- When the catch of a pool robot's lid lets go, this part raises the lid's free edge by at least 5 mm, so that fingers get under it.
- The lid weighs 1.2 N at that edge.
- Datum: 0.5 mm inward of the inner end of a narrow seat on the body, 20 mm long. A 2.9 mm screw sits 10 mm outward from the datum, and a locating peg, 2 mm across and 1.5 mm high, 17 mm outward.
- The lid's downward rib is 2.2 mm thick. With the lid shut its lower edge is 7 mm above the seat. It lies from 51 to 95 mm inward of the datum, 1 mm off the screw's line.
- It stays loaded whenever the lid is shut, wet with chlorinated water.
- 100,000 a year.

A flat leaf suits the low, long space beside the seat, and one stroke blanks it with both holes. Spring-hard 301 stays elastic under the lasting load; its life in chlorinated water is to be tested.

The arm is 56 mm long, 7 mm wide and 0.6 mm thick, which gives 3EI/L³ = 0.41 N/mm. Shown with the lid shut, it rises 6.6° to touch the rib 7 mm above the seat. Free, its tip stands 11 mm higher, so it pushes with about 4.5 N. After 7 mm of lift 1.6 N is left, still more than the lid's 1.2 N. The stress at the root is 4.5 N × 56 mm / 0.42 mm³ = 600 MPa, which hard-rolled 301 carries.

The 21 mm foot has a 3.2 mm hole for the screw and a 2.2 mm hole for the peg, which stops the leaf turning about its screw. The bend has an inner radius of 2.4 mm, four thicknesses.

The tip is of hard steel, and it springs up just where fingers reach under the lid: square corners or a burr would cut them. So both corners are rounded to 1.5 mm in the same stroke, and the blank is tumbled to take the burr off all its edges. The 4 mm left straight between the rounds still carries the rib.

The model, in build123d:

```python
"""Lid spring. A leaf that lifts the released lid by 7 mm: 4.5 N under the lid's rib, against 1.2 N of weight."""

import math
from build123d import *

BIG, SMALL = 3.5, 2.9
CLEAR = {BIG: 3.9, SMALL: 3.2}
BUTTON_STOP = 225
CATCH_Z = BUTTON_STOP - 15
KEEPER_Z = CATCH_Z - 6
LEAF = (56, 7, 0.6)
LEAF_AT = (73, 7.4, 197)
LEAF_FOOT = 21
LEAF_SCREW = 10
LEAF_PEG = 17
LEAF_TIP = 1.5  # radius of the tip's corners, which fingers can meet
LEAF_RISE = math.degrees(math.asin((KEEPER_Z - LEAF_AT[2] - LEAF[2]) / LEAF[0]))
CUT = Mode.SUBTRACT


def tan(angle):
    return math.tan(math.radians(angle))


def turned(*profile, at=(0, 0), on=Plane.XY):
    """A profile (r, z), revolved."""
    face = Face(Wire.make_polygon([(r, 0, z) for r, z in profile]))
    return on * Solid.revolve(face, 360, Axis.Z).moved(Pos(*at))


def rod(at, d, z0, z1, draft=0, on=Plane.XY):
    """A round of diameter d at z0, which narrows toward z1 by the draft."""
    return turned((0, z0), (d / 2, z0), (d / 2 - abs(z1 - z0) * tan(draft), z1), (0, z1), at=at, on=on)


arm, width, thick = LEAF
with BuildPart() as leaf:
    with BuildSketch(Plane.XZ):
        with BuildLine():
            Line((LEAF_FOOT, 0), (0, 0))
            bend = JernArc((0, 0), (-1, 0), 5 * thick, -LEAF_RISE)
            Line(bend @ 1, bend @ 1 + (bend % 1) * (arm - bend.length / 2))
            offset(amount=thick, side=Side.RIGHT)
        make_face()
    extrude(amount=width / 2, both=True)
    # The blank is also tumbled, to take the burr off all its edges
    fillet(leaf.edges().filter_by(lambda edge: abs(edge.length - thick) < 0.01).sort_by(Axis.X)[:2], LEAF_TIP)
    add([rod((LEAF_SCREW, 0), CLEAR[SMALL], 0, thick), rod((LEAF_PEG, 0), 2.2, 0, thick)], mode=CUT)

result = leaf.part
```
